- Guides two cables, 4 and 3.5 mm thick, through the hollow motor shaft of a robot joint, and turns the absolute encoder with the joint's output.
- Datum: the inside floor of the output flange, z = 0, with z toward the encoder.
- Output flange: 19 mm hole from z = 0 to 2.5, then a wider seal recess. Below z = 0 there is free room 70 mm across.
- Motor shaft: 20 mm bore from z = 3 to 104.9, turning at up to 3,030 rpm. It must not be touched.
- Encoder hub, carried by its own ball bearing: 18.54 mm socket from z = 107.7 to 113.4, with an M2.5 radial set screw at z = 111.1. The hub is slid up to 0.9 mm either way to set its gap.
- The cables twist by ±175° inside.
- Rubber grommets for a 16 mm bore, 14.8 mm inside, keep the cables off the edges: one is pressed 4 mm deep into the tube's head, the other sits in the hub from z = 113.7 up.
- 4,500 a year.

The shaft's 20 mm bore decides the diameter. I make the tube 18.5 mm outside, which leaves 0.75 mm all round, and bore it 16 mm, so the cables have room to twist and the wall is still 1.25 mm. It carries little load, so 6061-T6 does.

I turn it from drawn tube, held against a centre because it is long and thin. A head 23.5 mm across and 1.5 thick stops it on the flange's floor. Above the head a 2.5 mm long seat of 18.96 mm fits the 19 mm hole and is bonded there.

The tube ends at z = 112.5, 0.9 mm short of the socket's floor, so the hub can slide down by its full setting travel. A flat 0.2 mm deep takes the set screw, so its burr can't jam the hub. The flat starts at z = 108.7, just below the screw's edge in its lowest position. The bore's mouth in the head and the far end's outer edge have 0.3 mm chamfers.

CAD program (build123d, mm):

```python
"""Large cable tube."""

import math
from types import SimpleNamespace
from build123d import *

WRIST_DROP = 102  # J4 to J6
ARM_Y = 130  # upper arm beside J1, toward the shoulder's cap
JOINT_SIZES = dict(
    name=("Large", "Small"),
    barrel_d=(115, 79),
    port_d=(114, 78),
    blend=(14, 10),  # fillet between port and barrel
    mouth_z=(-60, -45),  # the barrel's end at the seam ring
    band_z=(-70, -53.5),  # the flange's white band begins
    flange_z=(-72, -57.5),  # the face that the next link seats on
    rim_z=(39.5, 27.5),  # where the cap's slanted rim crosses the axis
    rim_angle=(22, 21),
    cap_z=(76.5, 62.5),
    cap_tilt=(5, 0),
    crown=((37, 42.5, 51, 10), (27, 30, 35, 4.5)),  # radii of the dish's floor, its lip and the flat; drop of the rounded edge
    dish=(1.5, 1),
    post_r=(51, 32.5),  # the cap's screws
    post_angles=((45, 135, 225, 315), (60, 180, 300)),
    spigot_d=(102, 66),
    spigot_bore=(90, 56),
    play=(0.1, 0.08),  # off the spigots
    skirt_d=(109, 73),
    screw_m=(4, 3),  # skirt, reducer and output screws
    skirt_screws=(10, 6),
    skirt_screw_z=(7.4, 8.6),  # from the seating face, under the seam ring; the heads go in past the barrel's mouth
    skirt_screw_l=(10, 8),
    dowel_d=(3, 2),
    disc=(6, 4),  # the output flange's floor
    reducer=(25, 14),  # frame size of the hat-type strain wave unit
    reducer_d=(110, 70),
    reducer_l=(40, 28.5),
    reducer_r=(51, 32),
    reducer_screws=(12, 8),
    reducer_start=(0, 22.5),  # keeps the screws clear of the ribs
    reducer_screw_l=(40, 30),
    hat_t=(3.6, 2.4),  # the flexspline's flange
    race_d=(86, 51),  # between the crossed roller rings
    race_z=(14.5, 9.5),  # outer ring above the output face
    spline_d=(85, 50),  # circular spline
    spline_t=(11, 7),
    teeth_d=(63.5, 35.6),
    cam_press=(0.04, 0.03),  # the shaft in the wave generator
    output_r=(38.5, 22),
    output_screws=(12, 8),
    output_screw_l=(25, 16),
    output_ring=((66, 1.5), (36.5, 1)),  # O-ring in the flange, between the reducer's grease and the output screws: bore, cord
    plate_t=(6, 5),  # adapter plate
    oring_d=(90, 54),
    web_t=(10, 8),  # the housing's wall that takes the reducer's screws
    bearing=(("6805", 25, 37, 7), ("6803", 17, 26, 5)),
    nose_seal=((22, 28, 4), (15, 21, 3)),  # in the flange, on the shaft's nose: bore, outside, width
    tube_bearing=(("6704", 20, 27, 4), ("6702", 15, 21, 4)),  # at the output encoder
    wave_t=(0.7, 0.35),  # strip of the wave washer
    hub_d=(44, 31),  # round the bearings
    stator_d=(85, 50),
    stator_bore=(63, 35),
    stator_z=(-1, -2.5),
    stack=(13, 8),
    coil=(5.5, 4),  # end windings
    stator_rim=(2.2, 1.6),
    rotor_bore=(51, 26),
    sleeve_d=(93, 57),  # round the stator
    seat_z=(20.5, 12),  # the brake carrier's seat
    carrier_t=(5, 4.5),
    pilot=(2, 1.5),
    shaft_bore=(20, 13),
    flats=(22.5, 15),  # across the flats that drive brake and encoder
    tube_d=(18.5, 12),
    tube_bore=(16, 9.5),
    tube_flat_angle=(170, 210),  # the flat for the encoder hub's set screw
    brake_d=(75, 48),
    brake_l=(14, 13),
    brake_r=(33.5, 20.5),
    brake_m=(3, 2.5),
    brake_screw_l=(20, 18),
    code_d=(44, 29),  # encoder rings
    standoff_r=(44, 28.5),
    lower_standoff=(20, 19),
    board_d=(104, 68),
    board_turn=(90, 118),  # the drive board's own x, along which its bridge lies
    notch_d=(28, 20),  # in the board's edge, for the harness from the port
    pair_angle=(5, 171),  # the power pair's side of the cable tube, under the board
    tube_ways=((275, 95), (236, 296)),  # the ways in which the power and the signal plug lie from the tube, degrees
    port_ways=((155, 205), (143, 198)),  # and from the notch
    brake_lead=(243, 160),  # where the brake's lead rises round the board's edge, degrees
    window=((28, 30), (20, 22)),  # cable way from the port: width, height
    cable_d=((4, 3.5), (3, 3)),  # power pair; bus and stop lines
    cable_apart=(2.2, 1.7),  # each from the harness's middle
    motor_lead=(2, 1.4),  # thickness of the flat lead: three phases, in the small joint with the thermistor's pair
)
LARGE, SMALL = (SimpleNamespace(**{size: pair[k] for size, pair in JOINT_SIZES.items()}) for k in (0, 1))
WALL = 3.5  # cast walls
EDGE = 0.5
PLAY = 0.04  # off a spigot or pilot
FLAT_PLAY = 0.15  # off the shaft's milled flats, on which the brake's disc floats and the encoder ring slides
SKIRT_L = 12
LIP = 1.5  # shoulders behind bearings
WAVE_H = 1.4
SHAFT_GAP, NOSE_GAP = 1, 0.5  # between the flange and the wave generator; before and behind the nose seal
CODE_GAP = 0.6
TUBE_FLAT = 0.2
HUB_GRIP = 4.8
ARM_T = 2.5
POST_L = 40
UPPER_STANDOFF = 9
PCB = 1.6
LEAD_D = 1.5
for j in (LARGE, SMALL):  # the stack of a joint, from the output up
    j.radius = j.barrel_d / 2
    j.floor_z = j.flange_z + SKIRT_L
    j.skirt_angles = [360 * (k + 0.5) / j.skirt_screws for k in range(j.skirt_screws)]
    j.dowel_r = (j.spigot_d + j.spigot_bore) / 4
    j.output_z = j.floor_z + j.disc
    j.plate_z = j.output_z + j.reducer_l
    j.web_z = j.plate_z + j.plate_t
    j.gap_z = j.web_z + j.web_t
    j.mouth_d = j.skirt_d + 1
    j.shoulder_d = j.stator_d - 2 * j.stator_rim + 2
    j.carrier_z = j.seat_z + j.carrier_t
    j.shaft_d, j.bearing_d, j.bearing_w = j.bearing[1:]
    j.front_bearing_z = j.web_z - j.bearing_w
    j.rear_bearing_z = j.carrier_z - LIP - WAVE_H - j.bearing_w
    j.seal_z = j.front_bearing_z - LIP  # the seal's air side
    j.recess = j.nose_seal[2] - SHAFT_GAP + NOSE_GAP  # the nose seal's seat in the flange
    j.brake_seat, j.code_seat = j.shaft_d - 0.2, j.shaft_d - 1.5
    j.shaft_flats = j.flats - FLAT_PLAY
    j.reader_z = j.carrier_z + j.lower_standoff
    j.bridge_z = j.reader_z + PCB
    j.hub_z = j.bridge_z + CODE_GAP
    j.tube_end = j.hub_z + HUB_GRIP
    j.board_z = j.bridge_z + ARM_T + UPPER_STANDOFF
    j.board_top = j.board_z + PCB
    j.post_z = j.carrier_z + POST_L
    j.channel_r = (j.sleeve_d / 2 + j.radius - WALL) / 2  # the cables' way past the stator
    j.lead_r = j.board_d / 2 + LEAD_D
    j.notch_r = j.lead_r + 1
    j.rim = Location((0, 0, j.rim_z), (0, -j.rim_angle, 0))
LARGE.port_x = ARM_Y + LARGE.flange_z
SMALL.port_x = WRIST_DROP + SMALL.flange_z


def chamfered(points):
    """A closed profile as plain corners; a third number on a corner is its chamfer."""
    out = []
    for k, p in enumerate(points):
        if len(p) == 2:
            out.append(tuple(p))
            continue
        for q in (points[k - 1], points[(k + 1) % len(points)]):
            f = p[2] / math.dist(p[:2], q[:2])
            out.append((p[0] + f * (q[0] - p[0]), p[1] + f * (q[1] - p[1])))
    return out


def half_section(points):
    """Half of a round piece, as (radius, z) corners."""
    with BuildSketch(Plane.XZ) as half:
        Polygon(*chamfered(points), align=None)
    return half.sketch


def cable_tube_profile(j):
    """Its head lies under z = 0, on the flange's floor."""
    bore, r, seat, length = j.tube_bore / 2, j.tube_d / 2, (j.tube_d + 0.5 - PLAY) / 2, j.tube_end - j.floor_z
    return [(bore, -LIP, 0.3), (r + 2.5, -LIP, 0.3), (r + 2.5, 0), (seat, 0), (seat, j.disc - j.recess), (r, j.disc - j.recess + EDGE), (r, length, 0.3), (bore, length)]


j = LARGE

with BuildPart() as tube:
    revolve(half_section(cable_tube_profile(j)), Axis.Z)
    with Locations((j.tube_d / 2 - TUBE_FLAT, 0, j.tube_end - j.floor_z)):
        Box(2, j.tube_d, HUB_GRIP - 1, align=(Align.MIN, Align.CENTER, Align.MAX), mode=Mode.SUBTRACT)

result = tube.part
```
